Design the inner jaw of a cable clamp. In the clamp, a rubber disc 8 mm thick is squeezed to 7.2 mm so that it grips thirteen cables and the bore round it. The outer jaw sits on a shoulder; this one is pulled toward it.

- Bore: Ø49. The jaw must slide in it.
- Four M4 × 20 screws come through the outer jaw and the rubber at (±6, ±18.5). Each reaches 7.8 mm past the rubber's face. Nobody can hold a nut behind.
- Cables, seen from the side away from the rubber: 8.5 mm at (0, 0) and (±18, 4.75); 6.5 mm at the other eight points of a 3 × 3 grid of 9.5 mm pitch, and at (±18, -4.75).
- In one of the robot's two clamps, the cables beyond this jaw twist with the robot, millions of times.
- 400 a year; -20 to 80 °C.

With no access for nuts, the jaw carries the threads itself. It is a disc turned from 6061-T6, 8 mm thick, tapped M4 right through. The screws fill 7.8 mm of that, nearly twice their diameter, which is ample in aluminium, and they end just inside the far face.

Its diameter of 48.5 leaves 0.25 mm all round, so it slides without tilting far, and the rubber has little gap to creep into.

The cables may move where they leave, so their holes are 0.5 mm over size and are countersunk on that side; a sharp edge would saw through the sheath. Below the countersinks the webs are thin, 1.5 mm round the middle cable and 1.1 mm at the rim, but the squeeze presses on them evenly.

The model, in OpenSCAD:

```openscad
// Clamp nut plate.

$fn = 96;
eps = 0.5;

LEAD = 0.5;  // lead-in chamfer
EDGE = 0.3;  // chamfer on the rubber side

TUBE_BORE = 49;
HARNESS_PITCH = 9.5;
THICK_CABLE = 8.5;
THIN_CABLE = 6.5;
HARNESS_SLOTS = [for (x = [0, -HARNESS_PITCH, HARNESS_PITCH], y = [0, -HARNESS_PITCH, HARNESS_PITCH]) [x, y]];
SLOT_SIZES = [THICK_CABLE, for (i = [1:8]) THIN_CABLE];
SIDE_SLOTS = 18;  // power, then encoder
GROMMET_THICK = 8;
GROMMET_SQUEEZE = 0.8;
CLAMP_D = TUBE_BORE - 0.5;
CLAMP_FRONT = 3;
CLAMP_NUT_THICK = 8;
CLAMP_NUT = CLAMP_FRONT + GROMMET_THICK - GROMMET_SQUEEZE;  // levels count from the shoulder that the outer jaw sits on; this jaw's rubber side is at 10.2
CLAMP_END = CLAMP_NUT + CLAMP_NUT_THICK;
SCREW_M = 4;
SCREW_X = 6;
SCREW_Y = 18.5;

module plate() {
    r = CLAMP_D / 2;
    rotate_extrude($fn = 192)
        polygon([
            [0, CLAMP_NUT], [r - EDGE, CLAMP_NUT], [r, CLAMP_NUT + EDGE],
            [r, CLAMP_END - LEAD], [r - LEAD, CLAMP_END], [0, CLAMP_END]
        ]);
}

// Over size, and countersunk where the cables leave the clamp.
module cable_hole(cable) {
    r = (cable + 0.5) / 2;
    translate([0, 0, CLAMP_END])
        rotate_extrude()
            polygon([
                [0, -CLAMP_NUT_THICK - eps], [r, -CLAMP_NUT_THICK - eps],
                [r, -LEAD], [r + LEAD, 0], [r + LEAD, eps], [0, eps]
            ]);
}

difference() {
    plate();

    // Tube clamp screws
    for (x = [-SCREW_X, SCREW_X], y = [-SCREW_Y, SCREW_Y])
        translate([x, y, CLAMP_NUT - eps])
            cylinder(d = SCREW_M, h = CLAMP_NUT_THICK + 2 * eps);

    for (i = [0:len(HARNESS_SLOTS) - 1])
        translate(HARNESS_SLOTS[i])
            cable_hole(SLOT_SIZES[i]);

    for (x = [SIDE_SLOTS, -SIDE_SLOTS]) {
        translate([x, HARNESS_PITCH / 2])
            cable_hole(THICK_CABLE);
        translate([x, -HARNESS_PITCH / 2])
            cable_hole(THIN_CABLE);
    }
}
```
